A slim crossed roller bearing carries the output of a robot joint. Its inner race needs to be clamped on the output shaft from the front.

Distances run forward from the bearing's front face:

- Shaft: M60 × 0.75 external thread from 0.1 to 2.7 mm.
- Inner race: face from 60 to 67 mm diameter; it turns with the shaft.
- Outer race: stands still, and its face begins at 68 mm diameter.
- Housing: bore 70 mm; a fixed lip crosses in front at 2.8 mm.
- Tightening is from the front, before the housing goes on.
- The joint turns both ways, at up to 138 rpm, with 2,000 N of radial load.
- Need: 5,000 a year.

Only 2.8 mm of length is free, so this is a plain round nut, 2.5 mm thick, that passes the fixed lip with 0.3 mm to spare. That leaves nearly three turns of the fine thread in full engagement.

The outside is 67 mm: it covers the inner race's whole face and stays 0.5 mm inside the outer race. A hexagon with its corners inside the 70 mm bore would be 60.6 mm across flats, with almost no wall over the thread. Four 1.5 mm holes on a 63.5 mm circle take a pin spanner instead, with 1 mm of metal on each side.

It is turned from C45 and blackened. As the joint turns both ways, a left-hand thread would gain nothing, so the thread is right-handed and relies on threadlocker.

The model, in CadQuery:

```python
"""Bearing nut."""

import cadquery as cq

MAIN_D = 60
NUT_T, NUT_OD, NUT_HOLES, NUT_HOLE_D = 2.5, 67, 4, 1.5

thread_d = MAIN_D
outside = NUT_OD
length = NUT_T

nut = (
    cq.Workplane("XY")
    .circle(outside / 2)
    .circle(thread_d / 2)
    .extrude(length)
)
spanner_holes = (
    cq.Workplane("XY")
    .polarArray((thread_d + outside) / 4, 0, 360, NUT_HOLES)
    .circle(NUT_HOLE_D / 2)
    .extrude(length)
)

result = nut.cut(spanner_holes)
```
